Between the floor of an aluminium nose's seat and a motor's base, this part closes off the front bearing and gives the nose something to pull on. Taking the seat's floor as datum, the base's face lies 4 mm behind it, with four M4 threads on a 31 mm circle, 45 degrees off a 4 mm dowel at its top; the bearing's 22 mm outer ring starts at 5.5 mm in a 22.01 mm bore; the shaft ends at 1.5 mm and carries a clip 12 mm across. The seat is 42 mm wide, a well 22 mm wide and 11 mm deep lies ahead of its floor, and an M8 screw on the axis reaches back to 1 mm ahead of the floor. Propeller thrust presses forward on the bearing ring with 196 N, knocks pull on the M8 with 1.3 kN, all in salt water; make 500 a year.

Thrust should go straight through this part into the nose, so its front face must be flat: the four M4 heads are countersunk into a disc 41.5 mm across and 4 mm thick.

A 21.95 mm spigot enters the base's bore and stops 0.05 mm short of the outer ring. It is hollowed to 19 mm, so it clears the clip and can touch that ring only. Further in, a 14 mm chamber clears the shaft's end.

The M8 needs more thread than 4 mm of disc, so a 20 mm boss stands 10 mm forward into the well. The screw engages about 9 mm, ample for 1.3 kN in steel.

I turn it from 316 bar, boss first, then hold it by the boss for the spigot and chamber. The dowel passes through a loose 4.5 mm hole, since base and nose locate it. The coating keeps bare stainless off the aluminium.

The part in FreeCAD (millimetres):

```python
"""Bearing cover. z = 0 is the face that bears on the nose."""

from math import cos, radians, sin

import FreeCAD as App
import Part
from FreeCAD import Vector

COVER_D = 41.5
COVER_T = 4
COVER_BOSS_D, COVER_BOSS_L = 20, 10
COVER_SPIGOT_L, COVER_PLAY = 1.5, 0.05
CHAMBER_D, CHAMBER_L = 14, 4.5  # clears the shaft's end
BASE_PCD, BASE_SCREWS, BASE_SCREW_TURN = 31, 4, 45
DOWEL_D = 4
DOWEL_TURN = 90
SUMP_D = 19
FRONT_D = 22
LEAD_IN, EDGE_BREAK = 0.5, 0.3
THREAD_D = 8
METRIC = {4: (0.7, 4.5, 8.96, 2.5), 5: (0.8, 5.5, 11.2, 3), 6: (1, 6.6, 13.44, 4)}
BASE_SCREW = (4, 10)
NOSE_SCREW = (THREAD_D, 25)


def polar(r, angle):
    return r * cos(radians(angle)), r * sin(radians(angle))


def rims(part, d, z):
    """The circular edges of diameter d at height z."""
    return [e for e in part.Edges if isinstance(e.Curve, Part.Circle) and abs(2 * e.Curve.Radius - d) < 1e-3 and abs(e.Curve.Center.z - z) < 1e-3]


def countersink(size, depth):
    """The hole for an ISO 10642 screw, going up from its head at z = 0."""
    radius, head_radius = METRIC[size][1] / 2, METRIC[size][2] / 2
    head = Part.makeCone(head_radius, radius, head_radius - radius)  # 90 degrees
    return Part.makeCylinder(radius, depth).fuse(head)


spigot, top = FRONT_D - COVER_PLAY, COVER_T + COVER_SPIGOT_L - COVER_PLAY
cover = Part.makeCylinder(COVER_D / 2, COVER_T)
boss = Part.makeCylinder(COVER_BOSS_D / 2, COVER_BOSS_L, Vector(0, 0, -COVER_BOSS_L))
# the spigot meets the bearing's outer ring only
cover = cover.multiFuse([boss, Part.makeCylinder(spigot / 2, top)]).removeSplitter()

chamber_z = COVER_T - CHAMBER_L
cover = cover.cut(Part.makeCylinder(SUMP_D / 2, top, Vector(0, 0, COVER_T)))
cover = cover.cut(Part.makeCylinder(CHAMBER_D / 2, top - chamber_z, Vector(0, 0, chamber_z)))
cover = cover.cut(Part.makeCylinder(NOSE_SCREW[0] / 2, COVER_BOSS_L + top + 2, Vector(0, 0, -COVER_BOSS_L - 1)))

cover = cover.makeChamfer(EDGE_BREAK, rims(cover, COVER_D, 0) + rims(cover, spigot, top))
cover = cover.makeChamfer(LEAD_IN, rims(cover, COVER_BOSS_D, -COVER_BOSS_L) + rims(cover, NOSE_SCREW[0], -COVER_BOSS_L))

for i in range(BASE_SCREWS):
    x, y = polar(BASE_PCD / 2, BASE_SCREW_TURN + i * 360 / BASE_SCREWS)
    cover = cover.cut(countersink(BASE_SCREW[0], COVER_T).translated(Vector(x, y, 0)))
x, y = polar(BASE_PCD / 2, DOWEL_TURN)
cover = cover.cut(Part.makeCylinder(METRIC[DOWEL_D][1] / 2, COVER_T + 2, Vector(x, y, -1)))

result = cover
Part.show(result)
```
